Behind the teeth of a sliding aluminium rack, something must bear on the wall of the 41 mm bore and take the push of the gearing, up to 1,150 N at 10 bar. Its seat is a flat 18.8 mm from the bore's axis and 12.4 mm wide, with two holes 3 mm across and 2.2 mm deep, set 6 mm apart across the rack. Along the rack, the flat ends 3.6 mm from the line of the holes on one side. On the other side, at the end of the stroke, a 3 mm air hole in the bore's wall is centred 4.1 mm from that line, and 2 mm of its width must stay open. The rack is greased once, for life. Yearly need: 20,000.

The two ends of the room settle the length. At 7 mm the pad reaches 3.5 mm each way from the holes: just inside the end of the flat, and leaving 2.1 mm of the air hole open. Across the rack it is 11 mm wide, within the 12.4 mm flat. The load then averages 1,150 N / 77 mm² = 15 MPa, which greased acetal can take.

Its back is an arc of 20.4 mm radius, 0.1 mm less than the bore's, so it bears in its middle and not on two edges. That makes it 1.6 mm thick in the middle and 0.8 mm at the sides.

Two moulded pegs of 3.1 mm press into the 3 mm holes, so no screw or glue is needed. They are 2 mm long and stop short of the holes' floor, which lets the pad seat flat. The mould parts at that flat face.

CAD program (CadQuery, mm):

```python
"""Rack pad."""

import cadquery as cq

BORE = 41
PLAY = 0.2
RACK_BACK = 18.8
RACK_PAD_L = 7
RACK_PAD_W = 11
PEG_D = 3
PEG_L = 2
PEG_PITCH = 6
PEG_GRIP = 0.1

pad = (
    cq.Workplane("XY")
    .circle((BORE - PLAY) / 2)
    .extrude(RACK_PAD_L / 2, both=True)
    .intersect(
        cq.Workplane("XY", origin=(RACK_BACK, 0, 0))
        .box(BORE, RACK_PAD_W, RACK_PAD_L, centered=(False, True, True))
    )
)
pegs = (
    cq.Workplane("YZ", origin=(RACK_BACK, 0, 0))
    .rarray(PEG_PITCH, 1, 2, 1)
    .circle((PEG_D + PEG_GRIP) / 2)
    .extrude(-PEG_L)
)

result = pad.union(pegs)
```
